The tool axis of a robot is driven through two toothed belts. This wheel takes the first belt and hands its torque to a pinion above it on the same upright shaft.

Heights are from the wheel's lower face.
- First belt: 3 mm GT, 12 wide, from 1 to 13, driven 4:1 by a 26-tooth pulley.
- Shaft: Ø12, slip fit. A Ø16 spacer carries the wheel at height 10.
- Pinion: 18 teeth, 5 mm GT, lower face at 16.5. Its 25 mm belt starts at 17.5 and must not rub on the wheel.
- Below, a fixed bearing hub of Ø38 rises to 0.5.
- A steel ring, 1.5 thick with an 80 mm hole, is to be fixed underneath to hold the first belt up.
- Fixed parts stand 54 from the axis.
- Torque 9.6 N m at peak, 778 rpm. 400 a year.

A 4:1 step from 26 teeth gives 104 teeth, 98.6 mm across the tips, and the toothed face is 14 wide for the 12 mm belt.

The bearing hub and spacer stand where a solid wheel would be. I hollow it from below to Ø80 and 10 deep, which leaves a 4 mm web resting on the spacer. The remaining rim, about 8 mm under the teeth, has room for four M3 threads for the belt's steel ring.

On top, a Ø35 boss 2.5 mm high carries the pinion. Being wider than the pinion's teeth, it also serves as the second belt's lower flange and keeps that belt off the wheel's face.

Torque passes through two Ø3 pins at radius 9, pressed into the web and boss: 9.6/0.018 = 530 N each, or 75 MPa in shear.

The wheel is turned and reamed from toothed 6061 bar, so no teeth need cutting, and hard anodised against belt wear.

The part in CadQuery (millimetres):

```python
"""Idler pulley. The large wheel of the first roll stage. Its boss is the pinion's lower flange, and keeps the second belt off its face."""

import math
import cadquery as cq

PRESS = 0.02
LEAD_IN = 0.5
PITCH = {3: 0.5, 4: 0.7, 5: 0.8, 6: 1, 8: 1.25, 12: 1.75}
TAP_DRILL = {3: 2.5, 4: 3.3, 5: 4.2, 6: 5, 8: 6.8, 12: 10.2}
DRILL_POINT = 140
GT5 = dict(pitch=5, back=1.3, land=0.57, depth=2, root=1.5, tip=0.5)
GT3 = dict(pitch=3, back=0.9, land=0.38, depth=1.2, root=0.9, tip=0.3)
GROOVE_FLARE = 10
FIRST_BELT = dict(GT3, teeth=204, small=26, large=104, width=12, z=356.5)  # pulls 195 N at the roll's peak, and bears 240
SECOND_BELT = dict(GT5, teeth=92, small=18, large=56, width=25, z=379.5)  # pulls 673 N at the roll's peak, and bears 700
IDLER_FLANGE_R = 44
FLANGE_THREAD = 8
LOWER_BEARING = (12, 28)
IDLER_SHAFT_D = LOWER_BEARING[0]
IDLER_WEB = 4
IDLER_RIM_D = 80
GUIDE_D = 35
PINION_PIN_D = 3
PINION_PIN_R = 9


def polar(radius, count, start=0.0):
    return [(radius * math.cos(a), radius * math.sin(a)) for a in (math.radians(start + 360 * k / count) for k in range(count))]


def pitch_radius(belt, wheel):
    """wheel is "small" or "large"."""
    return belt[wheel] * belt["pitch"] / (2 * math.pi)


def slope(angle):
    return math.tan(math.radians(angle))


IDLER_FLANGE_SCREWS = polar(IDLER_FLANGE_R, 4, 45)
PINION_PINS = polar(PINION_PIN_R, 2, 90)


def turned(profile):
    """Revolves (radius, z) points about an upright axis."""
    return cq.Workplane("XZ").polyline(profile).close().revolve(360, (0, 0), (0, 1))


def seat(d, mouth, floor):
    """A bore with a lead-in at its mouth."""
    way = math.copysign(LEAD_IN, floor - mouth)
    return turned([(0, mouth), (d / 2 + LEAD_IN, mouth), (d / 2, mouth + way), (d / 2, floor), (0, floor)])


def drill_depth(size, depth):
    """How deep the tap drill's full diameter goes under a thread."""
    return depth + 3 * PITCH[size]


def tapped(size, depth, places):
    """Blind tapped holes, upward from z = 0 at these places."""
    r, drilled = TAP_DRILL[size] / 2, drill_depth(size, depth)
    point = drilled + r / slope(DRILL_POINT / 2)
    shape = turned([(0, 0), (size / 2, 0), (size / 2, depth), (r, depth), (r, drilled), (0, point)]).val()
    return cq.Workplane().pushPoints(places).eachpoint(lambda place: shape.moved(place))


def tip_radius(belt, wheel):
    return pitch_radius(belt, wheel) - belt["land"]


def face_width(belt):
    return belt["width"] + 2


def toothed(belt, wheel):
    """The outline of GT pulley bar, with a groove on +x."""
    tip, root, nose, flare = tip_radius(belt, wheel), belt["root"], belt["tip"], math.radians(GROOVE_FLARE)
    step = 360 / belt[wheel]
    middle = tip - belt["depth"] + root
    along = cq.Vector(math.cos(flare), math.sin(flare), 0)
    across = cq.Vector(-math.sin(flare), math.cos(flare), 0)

    # the rounded tip touches both the groove's wall and the wheel's rim
    reach = math.sqrt((tip - nose) ** 2 - (root + nose - middle * math.sin(flare)) ** 2) - middle * math.cos(flare)
    low = cq.Vector(middle, 0, 0) + across * root
    wall = low + along * reach
    centre = wall + across * nose
    crown = centre * (tip / (tip - nose))
    bulge = centre + (crown + wall - centre * 2).normalized() * nose

    def other(v):
        return cq.Vector(v.x, -v.y, 0)

    def on_rim(angle):
        return cq.Vector(tip * math.cos(angle), tip * math.sin(angle), 0)

    turn = math.radians(step)
    tooth = [
        cq.Edge.makeThreePointArc(other(crown), other(bulge), other(wall)),
        cq.Edge.makeLine(other(wall), other(low)),
        cq.Edge.makeThreePointArc(other(low), cq.Vector(middle - root, 0, 0), low),
        cq.Edge.makeLine(low, wall),
        cq.Edge.makeThreePointArc(wall, bulge, crown),
        cq.Edge.makeThreePointArc(crown, on_rim(turn / 2), on_rim(turn - math.atan2(crown.y, crown.x))),
    ]
    return cq.Wire.assembleEdges(
        [edge.rotate(cq.Vector(0, 0, 0), cq.Vector(0, 0, 1), k * step) for k in range(belt[wheel]) for edge in tooth]
    )


IDLER_PULLEY_Z, PINION_Z = (belt["z"] - face_width(belt) / 2 for belt in (FIRST_BELT, SECOND_BELT))
IDLER_PULLEY_H = PINION_Z - IDLER_PULLEY_Z

wheel = face_width(FIRST_BELT)
result = (
    cq.Workplane()
    .add(toothed(FIRST_BELT, "large"))
    .toPending()
    .extrude(wheel)
    .union(cq.Workplane(origin=(0, 0, wheel)).circle(GUIDE_D / 2).extrude(IDLER_PULLEY_H - wheel))
    .cut(cq.Workplane().circle(IDLER_RIM_D / 2).extrude(wheel - IDLER_WEB))
    .cut(seat(IDLER_SHAFT_D, wheel - IDLER_WEB, IDLER_PULLEY_H))
    .cut(cq.Workplane().pushPoints(PINION_PINS).circle((PINION_PIN_D - PRESS) / 2).extrude(IDLER_PULLEY_H))
    .cut(tapped(3, FLANGE_THREAD, IDLER_FLANGE_SCREWS))
)
```
